I need the legs for a short roller conveyor that feeds a palletizing robot, four to a conveyor and 1,200 a year.

Heights are from the floor. Each leg stands on a steel foot plate whose top is at 70, and carries the conveyor's side channel, whose underside is at 515. The channel's lower flange is 45 wide. Left and right legs are joined by a cross tie, a 40 mm square tube between 195 and 235. Below the channel, nothing joins the front legs to the rear ones. All of these are steel, and it becomes one welded frame. An M12 levelling foot screws into each foot plate from below and stands on the floor.

Conveyor and cartons weigh about 95 kg. Pallet trucks pass close by, so allow for a 500 N push along the conveyor, shared by the four legs.

Weight hardly counts: even on two legs, 95 kg is 470 N each, about 1 MPa. The lengthwise push decides, since little but the legs' own bending resists it.

I use 40 mm square box section in S235 with a 3 mm wall. It matches the cross tie, so the two weld together face to face, and it fits under the 45 mm flange with 5 to spare for the weld. A push of 125 N on each leg is met at the floor, by a levelling foot that may tilt, so the lever is the full 515 up to the channel: 125 × 515 = 64,400 N mm. On a section modulus of about 4,760 mm³ that's 13.5 MPa, little for S235.

The length is simply 515 − 70 = 445, with both ends sawn square. There are no holes, so one piece serves all four corners and can go in either way up. The wall is thick enough for MIG welding without burning through, and the leg is coated with the frame.

The part in CadQuery (millimetres):

```python
"""Conveyor leg. Its z = 0 is the top of the foot plate, 70 from the floor."""

import cadquery as cq

CONVEYOR = dict(top=645, high=130)
LEG = dict(side=40, wall=3, corner=5, low=70)


def box_tube(wide, high, wall, corner, long):
    """A box section along z from 0."""
    tube = cq.Workplane("XY").rect(wide, high).extrude(long).edges("|Z").fillet(corner)
    bore = (
        cq.Workplane("XY")
        .rect(wide - 2 * wall, high - 2 * wall)
        .extrude(long)
        .edges("|Z")
        .fillet(corner - wall)
    )
    return tube.cut(bore)


FRAME_LOW = CONVEYOR["top"] - CONVEYOR["high"]
LEG["long"] = FRAME_LOW - LEG["low"]

result = box_tube(LEG["side"], LEG["side"], LEG["wall"], LEG["corner"], LEG["long"])
```
